A foot pedal at the tail of a 130 kg floor scrubber. Staff tread on it to help the nose over a sill, then fold it up. All sizes are from its hinge axis.

- Hinge: an 8 mm pin across the machine, between two lugs 129 mm apart inside, with a spring washer of 0.5 mm sheet at each side.
- Stop when down: the underside of a steel tray, 2 mm below the axis. The tray's rear edge is 42 mm ahead of the axis.
- Folded up, it lies in a cover recess 138 mm wide. The recess floor is 17 mm ahead of the axis, and its sides run straight up to 72 mm above it.
- Load: 800 N down, 41 mm behind the axis.
- Wet shoes, detergent, knocks.
- 1,500 a year.

The load wants to turn the pedal about its pin, so it needs a heel that catches under the tray. Both come from one 3 mm S235 blank, laser cut, bent into a channel and powder coated.

The channel is 127 mm wide. At 128 mm, it and two 0.5 mm washers would fill the 129 mm between the lugs, and leave no room for the powder coat or the bends' tolerance. At 127 mm they have 1 mm, and the spring washers take up what remains of it. The tread lies 14 mm above the pin and ends 66 mm behind it. Folded up, it stays 3 mm off the recess floor and below the 72 mm where the recess narrows.

Each side runs forward as a heel to 54 mm ahead of the pin, 12 mm under the tray's edge. At 800 N each heel carries 800 × 41 / 54 / 2 = 304 N. Where it is 10.3 mm high, 20 mm from its tip, that gives 6.1 N m over 53 mm³, or about 115 MPa. S235 yields at 235.

A wet shoe can slip off smooth powder coat. So the tread gets a self-adhesive grit strip once it is coated, 80 × 40 mm and 1 mm thick, from 20 to 60 mm behind the pin. Folded up, that still leaves 2 mm to the recess floor.

CAD program (build123d, mm):

```python
"""The pedal, folded down, in the machine's coordinates: x across, y back, z up from the floor. Its hinge axis lies at y = 672, z = 200."""

import math
from build123d import *

TRAY_TOP = 204
TRAY_SHEET = 6
TRAY_BACK = 630
TRAY_UNDER = TRAY_TOP - TRAY_SHEET
STEP_AXIS, STEP_TOP, STEP_HALF, STEP_END = (672, 200), 214, 63.5, 738  # beside the washers, 1 mm is left between the lugs for powder coat and bends
CUT = Mode.SUBTRACT
X = Vector(1, 0, 0)
Z = Vector(0, 0, 1)
PLAN, SIDE, FRONT = Plane.XY, Plane.YZ, Plane.XZ  # sketches in (x, y), (y, z), (x, z)


def tan(angle):
    return math.tan(math.radians(angle))


def both(half):
    """A symmetric outline from its right half."""
    return [*half, *((-p[0], *p[1:]) for p in reversed(half) if p[0])]


def inset(points, by):
    """The outline of corners (u, v, radius) moved inward, by one amount or by one for each side."""
    spots = [Vector(p[0], p[1]) for p in points]
    hand = math.copysign(1, sum(a.cross(b).Z for a, b in zip(spots, spots[1:] + spots[:1])))
    by = list(by) if isinstance(by, (list, tuple)) else [by] * len(points)
    moved = []
    for k, p in enumerate(points):
        a, b = (spots[k] - spots[k - 1]).normalized(), (spots[(k + 1) % len(spots)] - spots[k]).normalized()
        turn = a.cross(b).Z * hand
        shift = (b * by[k - 1] - a * by[k]) / turn if abs(turn) > 1e-3 else Z.cross(a) * hand * by[k]
        radius = max(p[2] - math.copysign(1, turn) * (by[k - 1] + by[k]) / 2, 0.4) if len(p) > 2 and p[2] else 0
        moved.append((p[0] + shift.X, p[1] + shift.Y, radius))
    return moved


def path(points, closed=True):
    """Lines through (point, radius) corners, each corner rounded by its radius."""
    corners = []
    for k, (p, r) in enumerate(points):
        if not r or not closed and k in (0, len(points) - 1):
            corners.append((p, None, p))
            continue
        a, b = (points[k - 1][0] - p).normalized(), (points[(k + 1) % len(points)][0] - p).normalized()
        half = math.acos(a.dot(b)) / 2
        corners.append((p + a * r / math.tan(half), p + (a + b).normalized() * (r / math.sin(half) - r), p + b * r / math.tan(half)))
    edges = []
    for k, (start, middle, end) in enumerate(corners):
        if middle is not None:
            edges.append(Edge.make_three_point_arc(start, middle, end))
        following = corners[(k + 1) % len(corners)][0]
        if (closed or k < len(corners) - 1) and (following - end).length > 1e-5:
            edges.append(Edge.make_line(end, following))
    return Wire(edges)


def outline(plane, points, at=0):
    """A closed sketch of corners (u, v) or (u, v, radius), on a plane moved by at."""
    return path([(plane.from_local_coords((p[0], p[1], at)), p[2] if len(p) > 2 else 0) for p in points])


def slab(plane, points, start, end, draft=0):
    """An outline extruded from start to end; with draft it narrows toward end."""
    if draft:
        return stack(plane, [(start, points), (end, inset(points, abs(end - start) * tan(draft)))])
    return Solid.extrude(Face(outline(plane, points, start)), plane.z_dir * (end - start))


def ruled(sections):
    """A straight loft whose flat sides are true planes."""
    flat = lambda f: Face(Wire.make_polygon([e @ 0 for e in f.outer_wire().order_edges()])) if f.geom_type != GeomType.PLANE and f.is_planar else f
    return Solid(Shell([flat(f) for f in Solid.make_loft(sections, True).faces()])).fix()


def stack(plane, levels, straight=True):
    """A loft through (height, outline) levels."""
    return (ruled if straight else Solid.make_loft)([outline(plane, points, at) for at, points in levels])


def rod(at, way, d, length, d_end=None):
    """A cylinder or a cone from a point along a direction."""
    plane = Plane(tuple(at), z_dir=tuple(way))
    return Solid.make_cone(d / 2, d_end / 2, length, plane) if d_end not in (None, d) else Solid.make_cylinder(d / 2, length, plane)


def flipped(shape, side=-1):
    return shape.mirror(Plane.YZ) if side < 0 else shape


def pair(shape):
    return [shape, flipped(shape)]


def across(points, x0=-400, x1=400):
    return slab(SIDE, points, x0, x1)


def bent(plane, line, t, start, end, r=None):
    """Sheet t thick, folded along an open line of its middle with inner radius r, from start to end."""
    spots = [Vector(p[0], p[1]) for p in line]
    ways = [(b - a).normalized() for a, b in zip(spots, spots[1:])]
    radii = [p[2] if len(p) > 2 else r or t for p in line]

    def edge(hand):
        corners = []
        for p, a, b, inner in zip(spots, ways[:1] + ways, ways + ways[-1:], radii):
            q, turn = p + Z.cross(a + b) * (hand * t / 2 / (1 + a.dot(b))), a.cross(b).Z
            corners.append((q.X, q.Y, 0 if abs(turn) < 1e-6 else inner + t * (turn * hand < 0)))
        return corners
    return slab(plane, edge(1) + edge(-1)[::-1], start, end)


(y, z), x, top = STEP_AXIS, STEP_HALF - 1.5, STEP_TOP - 1.5
with BuildPart() as p:
    add(bent(FRONT, [(-x, 170), (-x, top), (x, top), (x, 170)], 3, -y + 8, -y - 24))
    add(slab(PLAN, both([(STEP_HALF - 10, y - 8), (STEP_HALF - 10, y + 28), (STEP_HALF - 4, y + 30), (STEP_HALF - 4, y + 42, 8), (40, STEP_END, 10)]), STEP_TOP - 3, STEP_TOP))  # the grit strip is stuck on here, 20 to 60 behind the pin
    add(pair(across([(y - 8, z + 4), (TRAY_BACK + 8, TRAY_UNDER), (TRAY_BACK - 12, TRAY_UNDER), (TRAY_BACK - 12, z - 11, 3), (y - 8, z - 14)], STEP_HALF - 3, STEP_HALF)))
    add([across([(y - 8, z - 14), (y + 8, z - 14), (y + 25, z - 2), (y + 25, 160), (y - 9, 160)]), rod((-99, y, z), X, 8.2, 198)], mode=CUT)

result = p.part
```
